A worm gear turns the robot's water monitor. One end of the worm passes out of its housing to a handwheel; design the cap that closes the housing there.

From the housing's end face, inward:
- Housing bore: 35 mm. Four M5 threads on a 46 mm circle; the face is 56 mm across.
- The taper roller bearing's outer ring, 35 mm, has its back 9 mm in. A 0.5 mm shim, 25 × 35, lies against it, and the cap must hold both.
- Worm shaft: 14.9 mm, turning.
- A bought shaft seal, 15 × 24 × 7, goes into the cap and must be replaceable from outside.

When the monitor runs onto its stop, the worm pushes outward with up to 9.2 kN. Keep grease in and fire water out. Each monitor has two such gears, so 120 a year.

9.2 kN of thrust ends in this cap, so it is a bearing stop first and a cover second. I turn it from 6061 bar and drill it.

A pilot of 34.9 mm reaches 8.5 mm into the housing. With the 0.5 mm shim that makes exactly the 9 mm to the bearing, and a different shim sets the end play. The pilot's end is recessed to 28 mm, so it presses only near the outer ring's rim and stays clear of the rollers' cage. On that rim, inside its 0.5 mm chamfer, the thrust makes 9,200 / 287 = 32 MPa.

The flange is 7 mm thick and 56 across, like the housing's face. Its four 5.5 mm holes take M5 screws, each loaded with 2.3 kN, or 162 MPa on the thread's stress area. The pilot is loose in its bore and seals nothing, so the flange goes on with anaerobic flange sealant. That keeps grease in and water out at this joint, and still lets metal meet metal, so the end play stays as shimmed.

The seal sits in a 24 mm recess, 7 deep, open to the outside, so it can be pulled with the cap in place. Behind it a web bored 16 mm backs the seal and clears the shaft by half a millimetre.

CAD program (FreeCAD, mm):

```python
"""Worm cap. z = 0 is the housing's end face, and z points outward, so the pilot lies at negative z.
WORM_TAIL (that face) and WORM_BEARINGS_AT are places along the worm, from its middle."""

import math

import FreeCAD as App
import Part
from FreeCAD import Vector

CLEARANCE = {3: 3.4, 4: 4.5, 5: 5.5, 6: 6.6, 8: 9, 10: 11, 16: 18}  # holes for screws
WORM_TUBE = 56
WORM_TAIL = -67
WORM_BEARING, WORM_BEARINGS_AT = (15, 35, 11.75), (-58, 58.25)  # 30202, face to face
SHIM = 0.5  # behind one bearing of each pair, chosen to take up their end play
WORM_CAP_PCD = 46
CAP_FLANGE = 7
WORM_SEAL = (15, 24, 7)


def polar(radius, degrees):
    angle = math.radians(degrees)
    return Vector(radius * math.cos(angle), radius * math.sin(angle), 0)


def circle_of(diameter, count, start=0):
    return [polar(diameter / 2, start + i * 360 / count) for i in range(count)]


def facet(points):
    return Part.Face(Part.makePolygon(points + points[:1]))


def section(points):
    """Half the section of a turned piece, as a face to revolve about z. Points: (diameter, z) or (diameter, z, chamfer)."""
    plain, corners = [Vector(p[0] / 2, 0, p[1]) for p in points], []
    for i, p in enumerate(points):
        ends = (plain[i - 1], plain[(i + 1) % len(points)]) if len(p) > 2 else ()
        corners += [plain[i] + (end - plain[i]).normalize() * p[2] for end in ends] or [plain[i]]
    return facet(corners)


def holes(points, diameter, depth=8):
    """Round holes through a wall that lies within depth of z = 0."""
    return [Part.makeCylinder(diameter / 2, 2 * depth, p - Vector(0, 0, depth)) for p in points]


WORM_CAP_SCREWS = circle_of(WORM_CAP_PCD, 4, 45)

pilot, seat = WORM_TAIL - WORM_BEARINGS_AT[0] + SHIM, WORM_BEARING[1] - 0.1
profile = section([(16, CAP_FLANGE - WORM_SEAL[2]), (WORM_SEAL[1], CAP_FLANGE - WORM_SEAL[2]), (WORM_SEAL[1], CAP_FLANGE, 0.5), (WORM_TUBE, CAP_FLANGE, 0.5), (WORM_TUBE, 0),
                   (seat, 0), (seat, pilot, 0.5), (28, pilot), (28, pilot + 2), (16, pilot + 2)])
cap = profile.revolve(Vector(0, 0, 0), Vector(0, 0, 1), 360)
cap = cap.cut(holes(WORM_CAP_SCREWS, CLEARANCE[5]))

result = cap
Part.show(result)
```
